Between jobs, a hirer drains and rinses a spray drone's tank by taking off this cap, often in wet gloves. In use, the pump sucks the tank's liquid through it. Datum: the face that presses the gasket; up is toward the tank.

It has to:
- screw onto an M30 x 2 HDPE neck, whose end stands 3.5 mm up on a squeezed gasket, 27.5 mm outside and 16 mm inside;
- hold a strainer so that it comes out with the cap. The strainer's foot is 16.08 mm across and 5 mm long, under a flange 19.6 mm across and 1 mm thick;
- take a swivel hose elbow from below, on the same axis: G1/4 thread 7 mm long, O-ring, 17 mm hexagon;
- stay within 35 mm of the axis, where a sensor sits;
- withstand farm chemicals and frequent turning.

Quantity: 300 a year.

Wet gloves need something to hold, so the cap is 54 mm across with six finger grips, each 5 mm deep. They are milled from below and stop 8 mm short of the top, where a full ring stiffens the thread's mouth.

Acetal slides well on the HDPE neck and turns cleanly. At 300 a year a mould with an unscrewing core isn't worth having, so the cap is turned and threaded from both ends.

The cap's thread for the neck is 13 mm deep. With the gasket squeezed, 9.5 mm of it overlaps the neck, which gives about four full turns past the neck's chamfer.

In the gasket face, a recess 20 mm across and 1 mm deep takes the strainer's flange flush. Below it a 16.00 mm well grips the foot by 0.08 mm, so the strainer leaves with the cap and still pulls out for washing.

The G1/4 port is on the axis. Since the elbow swivels there, the cap can be unscrewed with its hose still on.

The model, in CadQuery:

```python
"""Outlet cap."""

import cadquery as cq

OUTLET_D = 30
OUTLET_BORE = 16
DRAIN_D, DRAIN_H, DRAIN_DEPTH, DRAIN_WELL = 54, 29, 13, 7
FLUTES, FLUTE_D, FLUTE_R, FLUTE_L = 6, 20, 32, 21  # finger grips of the outlet cap
G14 = (13.16, 1.337)  # G1/4 pipe thread


def outlet_cap_profile(thread=OUTLET_D, port=G14[0]):  # the origin is on the face that presses the gasket
    outside, low = DRAIN_D / 2, DRAIN_DEPTH - DRAIN_H
    return [(port / 2, low), (outside - 1, low), (outside, low + 1), (outside, DRAIN_DEPTH - 1), (outside - 1, DRAIN_DEPTH), (thread / 2, DRAIN_DEPTH), (thread / 2, 0),
            (10, 0), (10, -1), (OUTLET_BORE / 2, -1), (OUTLET_BORE / 2, -DRAIN_WELL), (port / 2, -DRAIN_WELL)]


cap = cq.Workplane("XZ").polyline(outlet_cap_profile()).close().revolve(360, (0, 0), (0, 1))
flutes = (
    cq.Workplane("XY")
    .workplane(offset=DRAIN_DEPTH - DRAIN_H)
    .polarArray(FLUTE_R, 0, 360, FLUTES)
    .circle(FLUTE_D / 2)
    .extrude(FLUTE_L)
)

result = cap.cut(flutes)
```
